Design the drum that holds the mainspring of a small automaton, drives its train and carries two cams. Heights count from its lower face. The spring is 3.8 mm wide, made for a 19 mm bore, and gives up to 45 mN m; its outer end hooks on a stud with a 0.96 mm shank. The drum turns on a 2.96 mm journal. A cap 0.5 mm thick and 19.44 mm across closes it from below, with a 1 mm wide key that must fix its angle, and the cap must come off for service. A nine-leaf pinion of module 0.3, shifted by +0.4, stands 12.15 mm away with leaves from 3.5 to 5.0 mm, and turns eight times as fast. The cams, 0.6 mm thick with bores of 8 and 6 mm, have their undersides at 5.2 and 6.0 mm and share a 0.8 mm pin at radius 5.5. A plate lies at 7.4 mm; arbors leave a radius of 11.4 mm, a pillar 11.18 mm and, at heights of 0.2 to 0.7 mm, a wheel of the train 10.22 mm. We make 20 a year.

Drum, gear and cam seats must share one axis, so I make them in one piece, turned from brass bar and then hobbed.

The 19 mm chamber is 3.9 mm high, which leaves the spring 0.1 mm. Eight to one on nine leaves asks for 72 teeth, shifted by -0.4 to suit the pinion. They reach a radius of 11.0 mm, 0.2 mm short of the pillar. The toothed rim is 1.2 mm high and lies within the pinion's leaves. At 45 / 10.8 = 4.2 N, a tooth sees roughly 30 MPa.

The wall is 0.6 mm thick, and clears the wheel beside it by 0.12 mm. A 1 mm radial hole takes the stud, which pulls with 4.7 N. Below, a 19.4 mm recess grips the cap by 0.04 mm. One notch takes its key; another, 2 mm wide and 0.9 deep, lets a blade in behind the cap to prise it off.

On top, the hub steps down from 9.2 to 7.96 and 5.96 mm, one shoulder for each cam. It ends 0.15 mm under the plate.

The part in CadQuery (millimetres):

```python
"""Barrel."""

import math
import cadquery as cq

RUN = 0.04  # play of the cams on their seats, taken off the seats
SEAM = 0.05  # play of the cap's key in its notch
DRIVE = 0.01  # interference of a ground pin in its hole
RIVET_D = 1
UNDER_Z = 13
DOWEL_D = 0.8
BARREL_Z = 5.6
BARREL_H = 4.9
BARREL_FLOOR = 0.5
DRUM_R = 10.1
DRUM_IN_R = 9.5
CAP_R = 9.7
RIM_H = 1.2
CAP_KEY_W, CAP_KEY_R, PRY_NOTCH = 1, 8.7, (2, 0.9)  # a key in the cap enters a notch in the drum, and fixes the cap's angle
JOURNAL_D = 3
CAM_SHOULDER_D, CAM_SEATS, STEADY_R = 9.2, (8, 6), 5.5
MODULE, SHIFT, BACKLASH = 0.3, 0.4, 0.05
BARREL_TEETH = 72
TURN_Z = 10.8
LIFT_Z = 11.6
LEAD = 0.1


def polar(centre, radius, angle):
    return centre[0] + radius * math.cos(math.radians(angle)), centre[1] + radius * math.sin(math.radians(angle))


def disc(diameter, height):
    return cq.Workplane("XY").circle(diameter / 2).extrude(height)


def gear(teeth, shift, tip, z, height):
    """An involute gear with a tooth on +x; tip is the radius over the teeth."""
    pitch = MODULE * teeth / 2
    base, root = pitch * math.cos(math.radians(20)), pitch + MODULE * (shift - 1.25)
    middle = root + 0.4 * (tip - root)

    def involute(angle):
        return math.tan(angle) - angle

    def half(r):
        thickness = MODULE * (math.pi / 2 + 2 * shift * math.tan(math.radians(20))) - BACKLASH
        return math.degrees(thickness / (2 * pitch) + involute(math.radians(20)) - involute(math.acos(base / r)))

    def at(r, side, tooth):
        return polar((0, 0), r, 360 * tooth / teeth + side * half(r))

    outline = cq.Workplane("XY", origin=(0, 0, z)).moveTo(*at(root, -1, 0))
    for k in range(teeth):
        if k:
            outline = outline.lineTo(*at(root, -1, k))
        outline = (
            outline.threePointArc(at(middle, -1, k), at(tip, -1, k))
            .lineTo(*at(tip, 1, k))
            .threePointArc(at(middle, 1, k), at(root, 1, k))
        )
    return outline.close().extrude(height)


def wheel_tip(teeth):
    return MODULE * (teeth / 2 + 1 - SHIFT)


def top(z):
    return z - BARREL_Z


HOOK_Z = BARREL_H / 2

keyway = (
    cq.Workplane("XY")
    .center(0, DRUM_R)
    .rect(CAP_KEY_W + SEAM, 2 * (DRUM_R - CAP_KEY_R))
    .extrude(BARREL_FLOOR)
)
pry_notch = cq.Workplane("XY").center(0, -DRUM_R).rect(PRY_NOTCH[0], 3).extrude(PRY_NOTCH[1])
dowel_hole = cq.Workplane("XY").center(STEADY_R, 0).circle((DOWEL_D - DRIVE) / 2).extrude(2 * BARREL_H)
rivet_hole = cq.Workplane("YZ").center(0, HOOK_Z).circle(RIVET_D / 2).extrude(2 * DRUM_R)

barrel = (
    disc(2 * DRUM_R, BARREL_H)
    .faces("<Z").edges().chamfer(LEAD)
    .union(disc(CAM_SHOULDER_D, top(TURN_Z)))
    .union(disc(CAM_SEATS[0] - RUN, top(LIFT_Z)))
    .union(disc(CAM_SEATS[1] - RUN, top(UNDER_Z) - 0.15))
    .faces(">Z").edges().chamfer(LEAD)
    .union(gear(BARREL_TEETH, -SHIFT, wheel_tip(BARREL_TEETH), BARREL_H - RIM_H, RIM_H))
    .cut(disc(2 * CAP_R, BARREL_FLOOR))
    .cut(disc(2 * DRUM_IN_R, BARREL_H - BARREL_FLOOR))
    .cut(disc(JOURNAL_D, 2 * BARREL_H))
    .cut(dowel_hole)
    .cut(rivet_hole)
    .cut(keyway)
    .cut(pry_notch)
)

result = barrel
```
